A lamp of 0.22 kg must be clamped at the front right corner of a tube frame and turned by hand about a vertical axis. The tube is 16 mm across, bent level to a 75 mm radius. From a point on its axis, a line runs square across the tube; M4 screws pass on it 14 mm inside the bend and 20 mm outside. This part is the upper half of the clamp. The outer screw is also the lamp's pivot, and the top of the lamp's flat stem lies 3 mm below the tube's axis there. A steel strap, 14 mm wide, lies on top under both screw heads. The lamp's weight acts 40 mm from the pivot, and its aim must hold with the vehicle on its side. Sea water; five a year.

One piece has to press on a bent tube and on a flat stem at different heights. PA12, printed, gives the curved groove and the step together.

On its side, the lamp turns with 0.22 × 9.81 × 0.04 = 0.09 N m. Friction on both faces of the stem, at about 6.5 mm radius and a coefficient of 0.2, holds that with 35 N of clamping. An M4 screw gives far more, so the aim stays put once it is tight.

The jaw is a rounded bar 22 mm wide and 56 mm long. It starts 0.5 mm above the tube's axis, so the halves don't meet before they grip, and ends at 12 mm, with 4 mm of nylon over the tube. A round boss 20 mm across reaches down to the stem. The top is flat for the strap, which spreads the screws' load, and its edge has a 3 mm radius.

CAD program (CadQuery, mm):

```python
"""Starboard upper lamp jaw. Its origin lies on the rail's axis, in the front corner."""

from math import cos, radians, sin
import cadquery as cq

UP = (0, 0, 1)
CLEAR = {3: 3.4, 4: 4.5, 5: 5.5, 6: 6.6}
SPLIT = 0.5  # each half of a clamp stands this far from the tube's axis
TUBE = 16
RAIL_R = 75
LAMP_ANGLE = 40
LAMP_PIVOT = 20
LAMP_INNER_SCREW = -14
LAMP_DROP = 8
LAMP_JAW_R = 11
LAMP_JAW_TOP = 12
STEM_FLAT = 10


def polar(r, angle):
    return r * cos(radians(angle)), r * sin(radians(angle))


LAMP_WAY = cq.Vector(*polar(1, -LAMP_ANGLE))  # from the starboard corner's centre through the lamp's clamp
LAMP_SCREWS = [(LAMP_INNER_SCREW, 0), (LAMP_PIVOT, 0)]

# x runs along LAMP_WAY
lamp = cq.Workplane(cq.Plane(origin=(0, 0, SPLIT), xDir=LAMP_WAY, normal=UP))

jaw = (
    lamp.center((LAMP_PIVOT + LAMP_INNER_SCREW) / 2, 0)
    .slot2D(LAMP_PIVOT - LAMP_INNER_SCREW + 2 * LAMP_JAW_R, 2 * LAMP_JAW_R)
    .extrude(LAMP_JAW_TOP - SPLIT)
    .faces(">Z")
    .edges()
    .fillet(3)
)
post = lamp.center(LAMP_PIVOT, 0).circle(LAMP_JAW_R - 1).extrude(STEM_FLAT / 2 - LAMP_DROP - SPLIT)
corner_way = cq.Solid.makeTorus(RAIL_R, TUBE / 2, LAMP_WAY * -RAIL_R, cq.Vector(*UP))
screw_holes = lamp.pushPoints(LAMP_SCREWS).circle(CLEAR[4] / 2).extrude(2 * LAMP_JAW_TOP, both=True)

result = jaw.union(post).cut(cq.Workplane(obj=corner_way)).cut(screw_holes)
```
